A Hall switch tells a robot vacuum that its brush arm is parked. This part carries the switch's board under a shelf of the gearbox, just over the arm's path.

Datum: the arm's pivot axis, z from the module's underside.
- Shelf underside z 20.6. Screw hole at (-44.2, 24.6) for a 2 x 7 mm screw, head 3.8 mm across and 1.7 mm high, driven from below. Locating hole 1.5 mm at (-53.9, 19.6), 1.2 mm deep.
- Board 10.4 x 5 x 1 mm, centred at (-49.8, 18), turned 42°, as low as possible. It is bonded in.
- Three 0.9 mm wires leave over its long edge, 2.8 mm off centre. A bar on the shelf, 3.6 mm wide, presses on them down to z 19.3.
- Motor drum, 35.2 mm across, at (-36.4, 0).
- Arm top z 15; it can lift 0.5 mm.
- 1,000,000 a year.

The switch should sit close to the arm's magnet, yet the arm must never touch. The underside is at z 16.5, which leaves 1.5 mm, or 1 mm with the arm lifted. A 1 mm floor then puts the board at z 17.5.

The part is a small PC-ABS tray, injection moulded and open at the top. The board drops into a pocket with 0.15 mm play all round, and the shelf closes it. A notch 4 mm wide lets the wires out at board height. The shelf's bar enters the notch and squeezes the 0.9 mm wires by 0.1 mm, so a tug does not reach the solder.

One screw and one peg fix the tray. The peg is 1.3 mm across and 1.1 mm long, tapered 3° to find its hole, and it stops the tray turning about the screw. The screw's head lies in a pocket 2.1 mm deep, so it stays above the underside and clear of the arm. The side toward the motor is hollowed to clear the drum by 0.1 mm.

CAD program (CadQuery, mm):

```python
"""Sensor bracket."""

import cadquery as cq

MOTOR_AT = (-36.4, 0)
DRAFT = 0.6

CUP_R = 17.6
CLEAR_D = 2.3
HEAD_ROOM_D = 4.2
BRACKET_Z, BRACKET_FLOOR, SHELF_Z = 16.5, 17.5, (20.6, 21.8)  # 1.5 over the tucked arm, whose tip can lift by 0.5
BRACKET_SCREW, BRACKET_PEG, BRACKET_END = (-44.2, 24.6), (-53.9, 19.6), (-53.8, 14.4)
SENSOR_AT, SENSOR_TURN, SENSOR_SIZE, SENSOR_T = (-49.8, 18), 42, (10.4, 5), 1
SENSOR_PADS = [(1.5, 0.6), (2.8, 0.6), (4.1, 0.6)]  # signal, ground, supply


def rod(d, z0, z1, at):
    """A plain round between two heights."""
    return cq.Workplane("XY", origin=(*at, z0)).circle(d / 2).extrude(z1 - z0)


def boss(d, z0, z1, at, draft=DRAFT):
    """A drafted round, d across at z0, that narrows toward z1."""
    return cq.Workplane("XY", origin=(*at, z0)).circle(d / 2).extrude(z1 - z0, taper=draft)


def sensor_place(z):
    return cq.Workplane("XY", origin=(*SENSOR_AT, z)).transformed(rotate=(0, 0, SENSOR_TURN))


def sensor_board_plan(play=0.0):
    return (
        cq.Sketch()
        .rect(SENSOR_SIZE[0] + 2 * play, SENSOR_SIZE[1] + 2 * play)
        .vertices()
        .fillet(1 + play)
    )


def make_sensor_bracket():
    top = SHELF_Z[0]
    bracket = (
        cq.Workplane("XY", origin=(0, 0, top))
        .polyline([(-56.2, 16), (-52.8, 20.8), (-47.2, 25.6), (-41.6, 23), (-42, 15), (-51, 9), (-54.5, 12)])
        .close()
        .extrude(BRACKET_Z - top, taper=DRAFT)
    )
    for at, r in ((BRACKET_SCREW, 3.6), (BRACKET_PEG, 1.7), (BRACKET_END, 3)):
        bracket = bracket.union(boss(2 * r, top, BRACKET_Z, at))

    x = SENSOR_PADS[1][0]
    board = sensor_place(top).placeSketch(sensor_board_plan(0.15)).extrude(BRACKET_FLOOR - top, taper=DRAFT)
    wires = sensor_place(top).center(x, 4).rect(4, 8).extrude(BRACKET_FLOOR + SENSOR_T - top, taper=DRAFT)

    return (
        bracket
        .cut(boss(2 * CUP_R + 0.2, BRACKET_Z, top + 0.1, MOTOR_AT))
        .cut(board)
        .cut(wires)
        .union(boss(1.3, top, SHELF_Z[1] - 0.1, BRACKET_PEG, draft=3))
        .cut(boss(HEAD_ROOM_D, BRACKET_Z, top - 2, BRACKET_SCREW))
        .cut(rod(CLEAR_D, top - 2, top, BRACKET_SCREW))
    )


result = make_sensor_bracket()
```
